- Gear housing behind the roll reducer of a robot wrist. Datum: centre of the reducer's rear face, measuring backward, mm.
- Reducer: eight M6 threads on a 234 circle, the first 22.5 degrees from the top; two 6 dowels on a 230 circle, seen from behind one at the right, level with the centre, and one at the left, 20 below it.
- Everything must pass a 252 bore.
- Two pinion shafts, 75 above and 66 below centre. Each runs in two bearings 52 × 15. They carry 20 N m, 60 at peak.
- Gears, module 2: 25 teeth above driving 50 on centre, from 1 ahead of the face to 19 behind; 33 below driving 33 on centre, 25 to 45 behind.
- A central shaft in a 42 × 12 bearing, inside a tube that ends in a 37 × 16 needle cup.
- Mesh play 0.1. Oil inside; the space behind must stay dry.
- Seals behind the rear bearings: one 52 × 7 on each pinion shaft; on the central shaft one in a carrier, which has a 42 spigot 6 long, a 2 shim ahead of it and four M5 screws on a 56 circle.
- Oil is filled and drained through ports 16 behind the face, top and bottom.
- Yearly need: 1,500.

Mesh play of 0.1 mm leaves little room for error in the bores, so they are fine-bored, and the axes of those nearest the gears are held in a 0.03 mm zone. Ductile iron suits this: it expands much like the steel gears and bearings, and the fits survive a warm oil bath.

The gears reach 102 mm from the centre, so the room is 106 mm in radius. With an 18 mm wall the outside is 248 mm and passes the 252 mm bore. The room is 53 mm deep, enough for both gear planes.

Behind its floor a solid block runs back to 135 mm from the datum. It sets each pinion shaft's bearings 56 mm apart between centres, which steadies gears that overhang the front one. The shape is open to both sides, so the room needs no core. The three holes through the block do need plain round ones: as pegs of the mould's own sand they would stand 70 mm tall, on a foot of 29 or 42 mm, and break. Eight long screws pass through the wall, and two M18 threads meet the oil ports.

The part in CadQuery (millimetres):

```python
"""Wrist root. X points forward along the arm and Z up; the brief's datum lies at x = 535."""

import math
import cadquery as cq

LEAD = 0.5  # lead-in chamfer
PITCH = {5: 0.8, 6: 1}
CLEAR = {6: 6.6}
ARM_FRONT = 598
MODULE = 2
A4_PINION_TEETH = 25
A4_WHEEL_TEETH = 50
A5_ROOT_TEETH = 33
INPUT_OFFSET = {"A4": MODULE * (A4_PINION_TEETH + A4_WHEEL_TEETH) / 2, "A5": -MODULE * A5_ROOT_TEETH}
BEARINGS = {"6004": (20, 42, 12), "6205": (25, 52, 15), "NUP205": (25, 52, 15)}
HOUSING = {number: outside - 0.014 for number, (_, outside, _) in BEARINGS.items()}  # the middle of M7
WIDTH = {number: width for number, (_, _, width) in BEARINGS.items()}
ROOT_R = 124
ROOT_ROOM = 106
ROOT_FLOOR = 482
ROOT_REAR = 400
ROOT_SCREW_R = 117
ROOT_PLUG_X = 519
A4_FACE = ARM_FRONT + 47
ROOT_FRONT, ROOT_BACK = A4_FACE - 110, ROOT_FLOOR - 12
CARRIER_SPIGOT = 6
END_SHIM = 2
TAIL_NEEDLE = (30, 37, 16)
TAIL_SEAT = TAIL_NEEDLE[1] - 0.02  # N6
A6_BEARING, PINION_BEARING = ROOT_REAR + CARRIER_SPIGOT + END_SHIM, ROOT_REAR + 11


def drill_point(d):
    """Carbide drills have a 140 degree point."""
    return d / 2 * math.tan(math.radians(20))


def stepped_bore(z, rear_d, rear_end, through_d, front_d, front_end):
    """A bore along X from the rear face to the floor, with a chamfered bearing seat at each end."""
    rear, through, front = rear_d / 2, through_d / 2, front_d / 2
    lead = 2 * LEAD
    return (
        cq.Workplane("XZ", origin=(0, 0, z))
        .polyline([
            (ROOT_REAR, 0), (ROOT_REAR, rear + lead), (ROOT_REAR + lead, rear), (rear_end, rear),
            (rear_end, through), (front_end, through),
            (front_end, front), (ROOT_FLOOR - lead, front), (ROOT_FLOOR, front + lead), (ROOT_FLOOR, 0),
        ])
        .close()
        .revolve(360, (0, 0), (1, 0))
    )


def blind_hole(d, depth, core_d, deep):
    """A reamed or tapped hole below z = 0, with its core drilled deeper."""
    r, core = d / 2, core_d / 2
    return (
        cq.Workplane("XZ")
        .polyline([(0, 0), (r, 0), (r, -depth), (core, -depth), (core, -deep), (0, -deep - drill_point(core_d))])
        .close()
        .revolve(360, (0, 0), (0, 1))
        .val()
    )


# Flange and gear housing
high, low = INPUT_OFFSET.values()
body = cq.Workplane("YZ", origin=(ROOT_BACK - 2, 0, 0)).circle(ROOT_R).extrude(ROOT_FRONT - ROOT_BACK + 2)
housing = (
    cq.Workplane("ZY", origin=(ROOT_BACK, 0, (high + low) / 2))
    .sketch()
    .rect(high - low + 76, 76)
    .vertices()
    .fillet(36)
    .finalize()
    .extrude(ROOT_BACK - ROOT_REAR, taper=1)
)
room = cq.Workplane("YZ", origin=(ROOT_FLOOR, 0, 0)).circle(ROOT_ROOM).extrude(ROOT_FRONT - ROOT_FLOOR)
body = body.union(housing).cut(room)

# Bearing bores
body = body.cut(
    stepped_bore(0, HOUSING["6004"], A6_BEARING + WIDTH["6004"] + END_SHIM, 33,
                 TAIL_SEAT, ROOT_FLOOR - TAIL_NEEDLE[2] - 2 * LEAD)
)
for z in INPUT_OFFSET.values():
    body = body.cut(
        stepped_bore(z, HOUSING["6205"], PINION_BEARING + WIDTH["6205"], 46,
                     HOUSING["NUP205"], ROOT_FLOOR - WIDTH["NUP205"])
    )

# Dowels in the front face
dowel = blind_hole(6, 10, 5.7, 13)
body = body.cut(
    cq.Workplane("YZ", origin=(ROOT_FRONT, 0, 0))
    .polarArray(ROOT_SCREW_R - 2, 180, 170, 2)
    .eachpoint(lambda at: dowel.moved(at), True)
)

# filler and drain of the A4 reducer and the root's gears
for side in (1, -1):
    plug = cq.Workplane("XY", origin=(ROOT_PLUG_X, 0, side * (ROOT_R - 2)))
    body = body.cut(plug.circle(28 / 2).extrude(side * 8))
    body = body.cut(plug.circle(18 / 2).extrude(-side * 20))

# Carrier screws in the rear face
carrier_screw = blind_hole(5, 11, 5 - PITCH[5], 11 + 3 * PITCH[5])
body = body.cut(
    cq.Workplane("ZY", origin=(ROOT_REAR, 0, 0))
    .polarArray(28, 45, 360, 4)
    .eachpoint(lambda at: carrier_screw.moved(at), True)
)

# Root screws, spot-faced at the back
root_screws = cq.Workplane("YZ", origin=(ROOT_BACK, 0, 0)).polarArray(ROOT_SCREW_R, 22.5, 360, 8)
body = body.cut(root_screws.circle(12 / 2).extrude(-4))
body = body.cut(root_screws.circle(CLEAR[6] / 2).extrude(ROOT_FRONT - ROOT_BACK))

result = body
```
